We need the target that tells a pallet wrapper's lift that its carriage is at the bottom. It goes across the mast's rear face. Datum: the middle of that face at the mast's lower end.

- The mast has M6 weld nuts 76 to each side, 14 up.
- An inductive sensor, 12 across with a range of 4, rides on the carriage. At the lowest point its axis is 62 to the left and 17 up, and its face stands 8.5 behind the mast. It comes from above at up to 100 mm/s, and should switch about 10 before the lowest point.
- A carriage plate passes 14 behind the mast, and screw heads must clear it.
- A stop 100 wide begins 30 up. The deck lies 10 below the datum.

Hands and floor dust reach it. 400 a year.

The sensor sets the thickness. Its face is 8.5 behind the mast, so a 6 mm bar leaves a gap of 2.5 within the range of 4. Button heads 3.3 high then end 9.3 behind the mast, 4.7 short of the carriage plate.

I laser-cut it from S235, which an inductive sensor sees at its full range. The bar is 172 wide and runs from 0 to 27 up. It covers the whole sensor spot, which spans 11 to 23, and stays 3 under the stop. Its top edge lies 10 above the sensor's lowest axis, so the signal comes about 0.1 s before the end.

Two 6.6 holes take the M6 screws. The middle 84 reaches 8 lower, 2 clear of the deck. The bar is tumbled because hands meet its edges, then zinc plated.

The part in CadQuery (millimetres):

```python
"""Foot bar, placed as on the machine: x to the right, y forward, z up. The brief's datum lies at (0, -120, 270)."""

import cadquery as cq

MAST_Y = (-120, 70)
FOOT_BAR, FOOT_BAR_X, FOOT_BAR_Z = [(42, 262, 3), (42, 270, 1), (86, 270, 4), (86, 297, 4)], 76, 284  # the lower end sensor sees it
LIMIT_T = 6
SIDES = (1, -1)


def mirrored(half):
    """A whole outline from its right half."""
    return [*half, *[(-p[0], *p[1:]) for p in half[::-1] if p[0]]]


def front(y):
    """A workplane with x and z at that y; it faces -y."""
    return cq.Workplane("XZ", origin=(0, y, 0))


bar = (
    front(MAST_Y[0])
    .polyline(mirrored([(x, z) for x, z, _ in FOOT_BAR]))
    .close()
    .pushPoints([(s * FOOT_BAR_X, FOOT_BAR_Z) for s in SIDES])
    .circle(6.6 / 2)
    .extrude(LIMIT_T)
)

# each corner radius, on both sides
for x, z, r in FOOT_BAR:
    bar = (
        bar.edges("|Y")
        .filter(lambda e: abs(abs(e.Center().x) - x) < 0.01 and abs(e.Center().z - z) < 0.01)
        .fillet(r)
    )

result = bar
```
